- Job: pass the turn of a mower's height dial, above a sealed lid, down to a gear inside.
- Heights are from the plate on which the part stands.
- A fixed pin stands on the plate: 8.1 mm at its foot, 7.8 mm at its top, 13 mm high.
- Mating gear: 60 teeth, module 2, 20°, acetal, axis 80 mm away, teeth from 0 to 8 mm. At the lowest cut its timing mark, under a tooth, faces this part.
- A cover plate from 8.4 to 10.9 mm has a 14.9 mm hole.
- The lid's hole is 13.6 mm, from 63 to 68 mm. Above it, in a 17.4 mm seat, an O-ring 13 x 2.5 must seal at 69 mm.
- The knob drops on from above without being seen. Its socket, from 73 to 92 mm, has a flared mouth and narrows upward from 11.7 to 11.2 mm, with one flat 4.3 to 4.1 mm off the axis. At the lowest cut, seen from above, the flat lies 26° anticlockwise of the way from the axis to the mating gear.
- The knob must go on one way only, and the gears must be put together in the right position.
- Torque up to 1.5 Nm, by hand, over 300°.
- Humid air; 30,000 a year.

Eighty millimetres to a 60-tooth gear of module 2 leaves 20 teeth. The torque puts 1,500 / 20 = 75 N on a tooth, about 15 MPa at its root, which PA6 bears. Nylon also wears well against acetal. It swells in damp air, so each tooth is 0.15 mm thin; with the same on the other gear that gives 0.3 mm of backlash.

Gear and shaft are one moulding, 91 mm long. The shaft tapers from 14.5 to 13.2 mm, which is its draft, and passes the lid's hole with about 0.1 mm round it to meet the O-ring.

A long core pin hollows it, so most of the wall is about 3 mm and cools evenly; behind the knob's flat it is 2 mm, and at the shoulder below that 4 mm. The bore's foot turns on the plate's pin. The gear is thinned to a 3 mm web between hub and rim.

The top is flatted for the knob and has a cone that leads it on. A dimple under one tooth gap sets the timing.

The part in build123d (millimetres):

```python
"""Pinion. The plate on which it stands, the zero of the stated heights, is at z = 111.2 here."""

import math
from build123d import *

def polar(r, degrees):
    return r * math.cos(math.radians(degrees)), r * math.sin(math.radians(degrees))


DRAFT = math.tan(math.radians(0.75))
DIAL_WAY = 64
MODULE = 2
PINION_TEETH = 20
GEAR_Z = (111.2, 119.2)
SOCKET_Z = (184, 202)


def rect(x0, x1, y0, y1, r=0):
    return [(x0, y0, r), (x1, y0, r), (x1, y1, r), (x0, y1, r)]


def outline(corners, inset=0, z=0):
    """A closed wire through corners (x, y, radius), drawn in by inset."""
    points = [Vector(c[0], c[1], z) for c in corners]
    hand = math.copysign(1, sum(a.cross(b).Z for a, b in zip(points, points[1:] + points[:1])))
    runs = []
    for k, corner in enumerate(corners):
        u, v = (points[k] - points[k - 1]).normalized(), (points[(k + 1) % len(points)] - points[k]).normalized()
        turn = math.atan2(u.cross(v).Z, u.dot(v))
        p = points[k] + Vector(0, 0, hand).cross(u + v) * (inset / (1 + u.dot(v)))
        if len(corner) < 3 or not corner[2]:
            runs.append([p])
            continue
        r = max(corner[2] - inset * math.copysign(1, turn * hand), 0.4)
        leg = r * math.tan(abs(turn) / 2)
        runs.append([p - u * leg, p + (v - u).normalized() * (math.hypot(r, leg) - r), p + v * leg])
    edges = []
    for run, after in zip(runs, runs[1:] + runs[:1]):
        edges += [Edge.make_three_point_arc(*run)] if len(run) > 1 else []
        edges.append(Edge.make_line(run[-1], after[0]))
    return Wire(edges)


def tapered(corners, *levels, on=Plane.XY):
    """An outline carried through levels of (z, inset): drafted walls, steps and chamfers."""
    return on.location * Solid.make_loft([outline(corners, inset, z) for z, inset in levels], ruled=True)


def drafted(corners, root, tip, on=Plane.XY):
    """A rib or pad with the outline at its tip, thicker toward its root."""
    return tapered(corners, (root, -abs(tip - root) * DRAFT), (tip, 0), on=on)


def turned(profile, at=(0, 0), on=Plane.XY):
    """A profile of (r, z) corners revolved about z."""
    return on.location * Pos(*at) * Solid.revolve(Plane.XZ.location * Face(outline(profile)), 360, Axis.Z)


def rod(d, z0, z1, at=(0, 0), on=Plane.XY):
    return on.location * Pos(*at, min(z0, z1)) * Solid.make_cylinder(d / 2, abs(z1 - z0))


def post(d, root, tip, at=(0, 0), on=Plane.XY):
    """A drafted boss or core pin, d across at its tip."""
    return turned([(0, root), (d / 2 + abs(tip - root) * DRAFT, root), (d / 2, tip), (0, tip)], at, on)


def cut(*shapes):
    add(list(shapes), mode=Mode.SUBTRACT)


def gear_outline(teeth, z, first=0, backlash=0.3):
    """Involute teeth of 20 degrees; the first stands so many pitches off DIAL_WAY, the way from the mating gear's axis to this part's."""
    pitch = MODULE * teeth / 2
    base, root, tip = pitch * math.cos(math.radians(20)), pitch - 1.25 * MODULE, pitch + MODULE

    def half(r):
        roll = math.acos(min(base / r, 1))
        return math.degrees((math.pi * MODULE - backlash) / 4 / pitch + math.tan(math.radians(20)) - math.radians(20) - math.tan(roll) + roll)

    start, edges = max(base, root + 0.3), []
    for k in range(teeth):
        def at(r, side, tooth=k):
            return Vector(*polar(r, DIAL_WAY + 360 * (tooth + first) / teeth + side * half(r)), z)
        flank = (start, (start + tip) / 2, tip)
        edges += [Edge.make_line(at(root, -1), at(start, -1)), Edge.make_three_point_arc(*(at(r, -1) for r in flank)), Edge.make_line(at(tip, -1), at(tip, 1)),
                  Edge.make_three_point_arc(*(at(r, 1) for r in flank[::-1])), Edge.make_line(at(start, 1), at(root, 1)), Edge.make_line(at(root, 1), at(root, -1, k + 1))]
    return Face(Wire(edges))


def knob_socket(play):
    """The flatted, slightly tapered end of the pinion's shaft. The knob slides on it, and has room above it."""
    low, high = SOCKET_Z[0] - 1, SOCKET_Z[1] + 10 * play
    return post(11 + 2 * play, low, high).intersect(drafted(rect(-8, 8, -4 - play, 8), low, high)).solid()


def socket_lead(small, large):
    """A cone with the shaft's flat, which leads shaft and knob together: each end is (z, growth)."""
    (z0, a), (z1, b) = small, large
    return turned([(0, z0), (5.5 + a, z0), (5.5 + b, z1), (0, z1)]).intersect(tapered(rect(-8, 8, -4, 8), (z0, -a), (z1, -b))).solid()


low, high = GEAR_Z
with BuildPart() as pinion:
    extrude(gear_outline(PINION_TEETH, low, 0.5), high - low, (0, 0, 1))
    cut(turned([(7.4, low + 3), (14.2, low + 3), (14.4, high), (7.3, high)]))
    cut(rod(1.6, high - 0.5, high, polar(-16, DIAL_WAY)))  # timing mark: it faces the mating gear's at the lowest cut
    add([turned([(0, high - 1), (7.25, high - 1), (6.6, SOCKET_Z[0] - 1.4), (6.2, SOCKET_Z[0] - 0.8), (0, SOCKET_Z[0] - 0.8)])])
    add(knob_socket(0).intersect(socket_lead((SOCKET_Z[1], -1), (SOCKET_Z[1] - 2, 0.1)).fuse(rod(14, SOCKET_Z[0] - 2, SOCKET_Z[1] - 2))).solid())
    cut(turned([(0, low), (4.15, low), (4.05, low + 14), (3.4, 180), (2.2, 184), (2, 199), (0, 199)]))

result = pinion.part
```
